Between the output bearing and the toothed ring of a robot's wrist gear there is an 8 mm space, which this part must bridge and keep grease-tight. From the bearing's face (z = 0), the bearing enters by a Ø54.96 spigot 1.5 mm long, and the toothed ring does the same from z = 8. Each has an O-ring in its face between Ø55 and Ø57.6. Twelve M3 screws on Ø62, from 0°, run through all three pieces. A Ø50 gear cup turns inside. Outside, a driver must reach eight M3 heads, Ø5.5, on a Ø76 circle. Up to 91 N·m of tilting passes through this part. The gear's peak reaction, 57 N·m, does not: it goes from the toothed ring straight into the motor housing behind it, where the same screws end. Yearly need: 4,500.

This is a spacer under clamping force, so a plain ring does the job. I turn it from 6061 tube, at about 29 g.

The Ø55 bore centres both spigots and leaves 2.5 mm round the turning cup. The outside is Ø70: the screw heads on the Ø76 circle come in to a radius of 35.25 mm, so 0.25 mm is left for them to pass.

The gear's torque bypasses this ring, but the same twelve screws must hold it by friction between the toothed ring and the motor housing. Each M3 must clamp with 57 / (0.031 × 12 × 0.15) = 1,020 N, and tilting adds 4 × 91 / (12 × 0.062) = 490 N on the worst one. Together that is little for such a screw.

The holes are Ø3.4 and begin at Ø58.6, so 0.5 mm of flat face remains outside each O-ring. For the same reason the bore's edges are broken by only 0.15 mm; a usual 0.5 mm chamfer would take away part of the O-ring's seat. The outer edges have 0.5 mm.

The part in CadQuery (millimetres):

```python
"""Wrist gear case. Here z = 0 is the joint's output face; the bearing's face, the brief's z = 0, lies at z = 20.5."""

import cadquery as cq

LEAD = 0.5
CLEAR = {3: 3.4}  # ISO 273

# Output flange
flange = 5

# Crossed roller bearing
cross = (16, 70, 16.5)  # bore, outside, width

# Strain wave gear
cup = (50, 14)  # this and the next pair: diameter, length
spline = (70, 6)
case = (55, 70)  # bore at the bearing, outside
stack_circle = 62
stack_screw = (3, 30)

STACK_COUNT = 12
NOSE = 1  # pilot depth
SEAL_EDGE = 0.15

cross_z = flange - NOSE
gear_z = cross_z + cross[2]
motor_z = gear_z + cup[1]
spline_z = motor_z - spline[1]

bore, outside = case

# An O-ring bears on each end face, between the bore and the screws.
result = (
    cq.Workplane("XY", origin=(0, 0, gear_z))
    .circle(outside / 2)
    .circle(bore / 2)
    .extrude(spline_z - gear_z)
    .edges(cq.selectors.RadiusNthSelector(0))
    .chamfer(SEAL_EDGE)
    .edges(cq.selectors.RadiusNthSelector(-1))
    .chamfer(LEAD)
    .faces(">Z")
    .workplane(origin=(0, 0, 0))
    .polarArray(stack_circle / 2, 0, 360, STACK_COUNT)
    .hole(CLEAR[stack_screw[0]])
)
```
